The free pulley of a crawler's track turns on two 8 × 16 × 5 mm ball bearings, whose inner faces lie 9 mm to each side of the track's middle, and it needs a fixed axle. The axle passes slots 8.3 mm high in side plates that lie 16.24 to 21 mm from the middle, and is pushed outward by an M3 screw at 24.4 mm on each side; covers limit it to 28.2 mm each way. Track tension loads the pulley with up to 300 N, the place is wet, and ten axles are needed a year.

The tension screws set the length. They press 24.4 mm from the middle, so the axle runs to 27 mm each way: the whole screw tip has metal to bear on, and 1.2 mm stays free to the covers.

I turn it from stainless 303, which cuts easily and stands the wet. The ends are 8 mm, to slide in the bearings and in the slots with 0.3 mm of play. Between the bearings an 18 mm long collar of 10.5 mm sets their distance and touches only their inner rings.

Each screw takes 150 N, 12.9 mm outside the middle of its bearing. That bends the 8 mm section with 1,935 N mm, or 1,935/50.3 = 38 MPa, so a harder steel would bring nothing. Chamfers of 0.4 mm at both ends lead the bearings on.

The part in FreeCAD (millimetres):

```python
"""Idler axle."""

import FreeCAD as App
import Part
from FreeCAD import Vector
import math

LEAD_IN = 0.4
PULLEY_HALF = 14
TRACK_BEARING = (8, 16, 5, 10.6)


def broken(section):
    """The corners of a section with their chamfers cut."""
    corners = []
    for k, (r, z, *chamfer) in enumerate(section):
        if not chamfer:
            corners.append((r, z))
        for other in (section[k - 1], section[(k + 1) % len(section)]) if chamfer else ():
            run = math.dist((r, z), other[:2])
            corners.append((r + (other[0] - r) * chamfer[0] / run, z + (other[1] - z) * chamfer[0] / run))
    return corners


def turned(section):
    points = [Vector(r, 0, z) for r, z in broken(section)]
    face = Part.Face(Part.makePolygon(points + points[:1]))
    return face.revolve(Vector(0, 0, 0), Vector(0, 0, 1), 360)


IDLER_SEAT = PULLEY_HALF - TRACK_BEARING[2]
IDLER_AXLE = [(0, -27), (4, -27, LEAD_IN), (4, -IDLER_SEAT), (5.25, -IDLER_SEAT), (5.25, IDLER_SEAT), (4, IDLER_SEAT), (4, 27, LEAD_IN), (0, 27)]

result = turned(IDLER_AXLE)
Part.show(result)
```
